A hand pump's piston needs a moving seal that holds vacuum on the pull and lets air through on the return, 30,000 a year. It floats on a 10 mm pin between two faces 3 mm apart: in front a flat flange 23 mm across, behind it a notched rim 14 to 17 mm across. Measured back from the front flange, a 26.3 mm guide flange stands at 6.5 mm and nothing may touch it. The greased polypropylene cylinder is 26.9 mm across at the forward end of the seal's run and 27.4 mm at the other, 27 mm away. The vacuum lies ahead of the piston, 38 kPa in work and 85 kPa at most.

The bore changes by 0.5 mm along the stroke, so the seal needs a flexible lip and not a plain ring. It is compression moulded in nitrile rubber, which suits grease and rubbing.

The lip is 28 mm across when free, so it is pressed in by 1.1 mm at the front and still by 0.6 mm at the back. It points backwards, towards the higher pressure, so vacuum ahead pushes it harder on the bore.

The body is 2 mm thick, which leaves 1 mm of float between the faces. The 12.5 mm hole clears the pin by more than 1 mm all round; that gap is the air's way through on the return. On the pull, the flat front lands on the flange and closes it. At 5 mm overall, the lip stays 0.5 mm off the guide flange at the seal's rearmost place.

The part in CadQuery (millimetres):

```python
"""Cup seal. Z points forward, to the front flange; z = 0 is the back face of the body, and the lip reaches behind it."""

import cadquery as cq

SEAL_D = 28
SEAL_BORE = 12.5
SEAL_T = 2
SEAL_H = 5
LIP_T = 1.1


lip, heel, back = SEAL_D / 2, SEAL_D / 2 - 1.5, SEAL_T - SEAL_H
seal = (
    cq.Workplane("XZ")
    .polyline([
        (SEAL_BORE / 2, 0),
        (heel - LIP_T, 0),
        (lip - LIP_T - 0.2, back),
        (lip - 0.35, back),
        (lip, back + 0.3),
        (lip - 0.45, back + 0.8),
        (heel, SEAL_T),
        (SEAL_BORE / 2, SEAL_T),
    ])
    .close()
    .revolve(360, (0, 0, 0), (0, 1, 0))
)
seal = seal.edges("%CIRCLE").filter(lambda e: abs(e.radius() - (heel - LIP_T)) < 1e-4).fillet(0.5)
seal = seal.edges("%CIRCLE").filter(lambda e: abs(e.radius() - heel) < 1e-4).fillet(0.8)

result = seal
```
